Each rotor of a low-cost toy quadcopter runs in two of these bearings, 800,000 a year in all. The shaft is 2 mm steel, with knurls of 2.06 mm that must pass through at assembly, and turns at up to 11,000 rpm without oil. A gear hub, 4.4 mm across, rubs on the bearing's thrust face, which is the datum. Behind it the plastic body has a shoulder at 0.6 mm, then a bore of 3.41 mm that ends about 3.2 mm from the datum, in a boss at least 4.8 mm across. The loads are small: 0.33 N sideways from the gear and 0.31 N of thrust.

With so little load a moulded nylon bush does the work of a ball bearing for far less money. The pressure is 0.33 / (2 x 3.2) = 0.05 MPa, at a rubbing speed of 1.15 m/s, which PA6 can take dry.

The bore is 2.15 mm as moulded. The press fit closes it by about 0.04 mm, since the thin plastic boss stretches too, so about 2.11 mm is left and the 2.06 mm knurls still slide through. The outside is 3.5 mm and presses into the 3.41 mm seat, with a small bevel at the leading end.

A flange of 4.6 mm, 0.6 mm thick, rests on the shoulder and gives the gear's hub a face wider than itself. It also keeps the bush captive between shoulder and hub if the press fit comes out loose. The bush is 3.2 mm long and fills the seat. The mouth of the bore is bevelled to guide the shaft in.

The model, in FreeCAD:

```python
"""Bush. The origin is on the thrust face of the flange."""

import FreeCAD as App
import Part
from FreeCAD import Vector

BUSH_BORE = 2.15
BUSH_D = 3.5
BUSH_L = 3.2
BUSH_FLANGE = 4.6
BUSH_LIP = 0.6

points = [
    Vector(BUSH_BORE / 2 + 0.15, 0, 0),
    Vector(BUSH_FLANGE / 2, 0, 0),
    Vector(BUSH_FLANGE / 2, 0, BUSH_LIP),
    Vector(BUSH_D / 2, 0, BUSH_LIP),
    Vector(BUSH_D / 2, 0, BUSH_L - 0.3),
    Vector(BUSH_D / 2 - 0.15, 0, BUSH_L),
    Vector(BUSH_BORE / 2, 0, BUSH_L),
    Vector(BUSH_BORE / 2, 0, 0.3),
]
profile = Part.Face(Part.makePolygon(points + points[:1]))
bush = profile.revolve(Vector(0, 0, 0), Vector(0, 0, 1), 360)

result = bush
Part.show(result)
```
